Most leaves and twigs coming down the inlet of a suction blower should meet this blade before they reach the impeller. It turns at 3,600 rpm, anticlockwise as seen from the inlet, on a 25.4 mm shaft with a 6.35 mm key standing 15.5 mm from the axis, clamped between a 60 mm hub and a 40 mm spacer; the hub's face has two puller holes, 8 mm wide and 21.5 mm either side of the axis, that must stay clean. The impeller's paddles leave room for a blade up to about 110 mm from the axis, the drive can give 36 N m, grit comes with the leaves, and 1,200 blades are needed a year.

Grit decides the material: 6 mm wear plate of 450 HB, laser cut, since it would be slow to mill.

The blade is a plain bar of 200 × 56 mm, balanced by its symmetry once the key fills its keyway. The 56 mm width also covers the puller holes, which reach 25.5 mm from the axis.

Each leading edge has three teeth, parted by slots 10 mm wide and 12 mm deep. The edges are ground at 30 degrees on the inlet side, down to a 1 mm land, because a knife edge would chip on stones. The slots are deeper than the 8.7 mm bevel, so the teeth stay separate as they wear.

The bore has 0.3 mm of play on the shaft, and the keyway 0.25 mm on the key's width. Bore and clamping faces are masked when the blade is painted.

The model, in OpenSCAD:

```openscad
// Shredder.

$fn = 96;

BLADE = 6;
SHAFT_D = 25.4;
KEY = 6.35;
KEYWAY_TO = 15.7;
SHREDDER = [200, 56];
SHREDDER_TEETH = 3;
SHREDDER_PITCH = 20;
BEVEL = 30;
EDGE_LAND = 1;

ground = true;

eps = 0.01;

// What grinding takes off an edge that runs along X, with the metal on its left.
module bevel(length) {
    rotate([90, 0, 90])
        linear_extrude(length)
            polygon([
                [-eps, EDGE_LAND - eps * tan(BEVEL)],
                [(BLADE - EDGE_LAND + eps) / tan(BEVEL), BLADE + eps],
                [-eps, BLADE + eps]
            ]);
}

// A slot along Y, centred, with its length measured over the round ends
module slot(length, d) {
    hull()
        for (y = [-1, 1] * (length - d) / 2)
            translate([0, y])
                circle(d = d);
}

// One toothed edge: the gullets and the grinding
module edge() {
    length = SHREDDER_TEETH * SHREDDER_PITCH + 5;

    translate([SHREDDER[0] / 2 + 5, SHREDDER[1] / 2, 0])
        rotate(180) {
            for (i = [0 : SHREDDER_TEETH - 1])
                translate([length - i * SHREDDER_PITCH, 0, -eps])
                    linear_extrude(BLADE + 2 * eps)
                        slot(24, 10);
            if (ground)
                bevel(length);
        }
}

difference() {
    linear_extrude(BLADE)
        difference() {
            square(SHREDDER, center = true);
            circle(SHAFT_D / 2 + 0.15);
            translate([(KEYWAY_TO + 0.2) / 2, 0])
                square([KEYWAY_TO + 0.2, KEY + 0.25], center = true);
        }
    edge();
    rotate(180)
        edge();
}
```
